- Fixed axle of a sprung rope drum that carries a car-charging cable. The drum turns on it; the axle must not turn.
- Datum: the middle of the axle, z along it.
- Two plates hold its ends. They are 3 thick with inner faces at z = ±49, and each has a slot 8.2 wide, open to one side. An M5 screw with a washer clamps each end from outside.
- Two 6800 bearings (10 x 19 x 5) sit from z = 41 to 46 on each side. Their inner rings measure 12.9 outside, their outer rings 13.1 inside.
- Between them a spiral spring 70 wide is wound on the axle. Its inner end is a folded hook 2 thick that reaches 3.1 below the surface.
- Spring torque up to 6.65 N m; rope pull up to 149 N.
- Outdoors under a hood, damp and salty.
- 1600 a year.

Torque settles the ends. I mill flats 8 across on the 10 mm ends, to stand in the 8.2 slots. If both ends share the 6.65 N m, the corners of each pair of flats press with about 550 N, which 303 stainless bears. The axle is 103.6 long, so each end stops 0.2 short of its plate's outer face. The washer therefore clamps the plate, not the axle's end.

The bearing seats are turned to 10 k6, and each ring rests on a shoulder of 12.6. That is below the inner ring's 12.9, so the shoulder can't rub on the outer ring.

The middle is 16 thick. A slot 2.2 wide, 73 long and 3.2 deep takes the spring's hook. The hook is 2 thick, so in a slot of 2 it would have no play and might not go in. At 2.2 it has 0.2, and a 2 mm cutter mills the slot in two passes. The M5 threads are 10 deep and end 5.3 mm short of the slot.

It is round work with three diameters, so it is turned from bar. 303 cuts freely and needs no plating in the damp, only passivation, though salt may stain it.

The part in build123d (millimetres):

```python
"""Drum arbor."""

from build123d import *

BOTH = (-1, 1)  # the two ends, and the two flats of each
DRUM_HALF = 42
BRACKET_T = 3
BRACKET_HALF = 52
SPRING_STRIP = (70, 0.65)
ARBOR_D, ARBOR_END, ARBOR_FLATS, ARBOR_THREAD, ARBOR_SLOT = 16, BRACKET_HALF - 0.2, 8, (5, 10), (2.2, SPRING_STRIP[0] + 3, 3.2)


def plan(z=0):
    """Sketch plane (x, y), facing up."""
    return Plane.XY.offset(z)


def front(x=0):
    """Sketch plane (y, z), facing +x."""
    return Plane.YZ.offset(x)


def symmetric(points, axis=0):
    """Half an outline, followed by its mirror image in that coordinate."""
    return points + [tuple(-v if k == axis else v for k, v in enumerate(p)) for p in reversed(points) if p[axis]]


def outline(on, points):
    """A face through corners (u, v) or (u, v, radius)."""
    with BuildSketch(on) as sketch:
        Polygon(*[p[:2] for p in points], align=None)
        for u, v, radius in (p for p in points if len(p) > 2):
            fillet(sketch.vertices().sort_by_distance((u, v, 0))[0], radius)
    return sketch.sketch


def oblong(on, w, h, r=0, at=((0, 0),)):
    with BuildSketch(on) as sketch:
        with Locations(*at):
            if 2 * r == w == h:
                Circle(w / 2)
            elif 2 * r >= min(w, h):
                SlotOverall(max(w, h), min(w, h), rotation=90 * (h > w))
            elif r:
                RectangleRounded(w, h, r)
            else:
                Rectangle(w, h)
    return sketch.sketch


def circles(on, d, at=((0, 0),)):
    with BuildSketch(on) as sketch:
        with Locations(*at):
            Circle(d / 2)
    return sketch.sketch


def holes(on, d, depth, at=((0, 0),)):
    extrude(circles(on, d, at), depth, mode=Mode.SUBTRACT)


def windows(on, w, h, depth, r=0, at=((0, 0),)):
    extrude(oblong(on, w, h, r, at), depth, mode=Mode.SUBTRACT)


def turned(profile):
    """A body of revolution about z, from corners (radius, z)."""
    revolve(outline(Plane.XZ, profile), Axis.Z)


def arbor_profile():
    """From one end to the middle: the seat of a 6800 bearing, its shoulder, and the spring's core."""
    seat, shoulder = 5.003, DRUM_HALF - 1  # 10 k6
    return [(seat - 0.5, ARBOR_END), (seat, ARBOR_END - 0.5), (seat, shoulder), (6.3, shoulder), (6.3, shoulder - 2), (ARBOR_D / 2, shoulder - 3), (ARBOR_D / 2, 0)]


width, length, depth = ARBOR_SLOT
with BuildPart() as part:
    turned(symmetric([(0, ARBOR_END), *arbor_profile()[:-1]], axis=1))
    for s in BOTH:
        windows(plan(s * BRACKET_HALF), 12, 4, -s * BRACKET_T, at=[(0, v * (ARBOR_FLATS / 2 + 2)) for v in BOTH])
        holes(plan(s * ARBOR_END), ARBOR_THREAD[0], -s * ARBOR_THREAD[1])
    windows(front(ARBOR_D / 2), width, length, -depth, width / 2)  # takes the spring's inner hook, which is 2 thick

result = part.part
```
